A gloved hand must free a drone's 10 kg battery in one move, and the battery must stay down in a 3 g bounce, which lifts each of its two catches with 150 N. The catch turns on a 5 mm shoulder screw with 10 mm under its head, of which a rubber ring needs 2 mm; the battery's lug lies just below it, its edge 9 mm from the screw's axis and its side wall 21 mm from it. A fixed track of 12.5 mm radius about the screw has a dimple for a 4 mm threaded ball plunger at each end of a quarter turn, and stops that stand 4 mm beyond each dimple. 400 a year, outdoors.

The part is a small two-armed lever. At 400 a year, with a flat outline and two holes, it is printed in PA12, 8 mm thick, which leaves the rubber ring its 2 mm.

The nose reaches 18.3 mm from the screw, so it covers 9 mm of the lug and clears the side wall. It is 14 mm wide: turned a quarter, only 7 mm points at the lug, and the battery lifts out with 2 mm to spare.

The tail is 8 mm wide, so its sides meet the stops exactly when the plunger is over a dimple. The plunger's hole is 3.3 mm; the thread forms itself in the nylon and holds tight. Nose and tail together give a glove 35 mm to turn.

Bending at the pivot is 150 × 14 / 93 mm³ = 23 MPa. The lift passes through the rubber ring, so the nose gives slightly before it holds.

The part in build123d (millimetres):

```python
"""Pack catch. A quarter turn frees the pack; a ball in its tail clicks in at both stops, and lets go at 8 N."""

import math
from build123d import *

X, Y, Z = Vector(1, 0, 0), Vector(0, 1, 0), Vector(0, 0, 1)
TAPPING_PILOT = 3.3  # for the M4 ball plunger
CATCH_R = 18
CATCH_W = 14
CATCH_T = 8
CATCH_TAIL_W = 8
TRACK_R = 12.5


def outline(points, radius=0):
    """A face through points; a third number rounds that corner, and radius the others."""
    points = list(points)
    if sum(a[0] * b[1] - a[1] * b[0] for a, b in zip(points, points[1:] + points[:1])) < 0:
        points.reverse()
    face = Face(Wire.make_polygon([(p[0], p[1], 0) for p in points]))
    for p in points:
        if r := p[2] if len(p) > 2 else radius:
            face = face.fillet_2d(r, [min(face.vertices(), key=lambda v: math.hypot(v.X - p[0], v.Y - p[1]))])
    return face


def prism(face, axis, start, end):
    """An outline drawn out along x (drawn in y, z), y (drawn in x, z) or z."""
    plane = {"x": Plane.YZ.offset(start), "y": Plane.XZ.offset(-start), "z": Plane.XY.offset(start)}[axis]
    return Solid.extrude(plane * face.faces()[0], {"x": X, "y": Y, "z": Z}[axis] * (end - start))


def rod(at, way, d, length):
    return Solid.make_cylinder(d / 2, length, Plane(at, z_dir=way))


def cut(*tools):
    add(list(tools), mode=Mode.SUBTRACT)


def holes(places, way, d, depth):
    cut(*(rod(at, way, d, depth) for at in places))


side = [(CATCH_W / 2, 3 - CATCH_R), (CATCH_W / 2, 3), (CATCH_TAIL_W / 2, 7), (CATCH_TAIL_W / 2, CATCH_R - 1)]
with BuildPart() as part:
    add(prism(outline([(0, -CATCH_R - 0.5), *side, *((-x, y) for x, y in reversed(side))], 2), "z", 0, CATCH_T))
    holes([(0, 0, 0)], Z, 5.3, CATCH_T)
    holes([(0, TRACK_R, 0)], Z, TAPPING_PILOT, CATCH_T)  # the plunger forms its own thread, which keeps it from turning

result = part.part
```
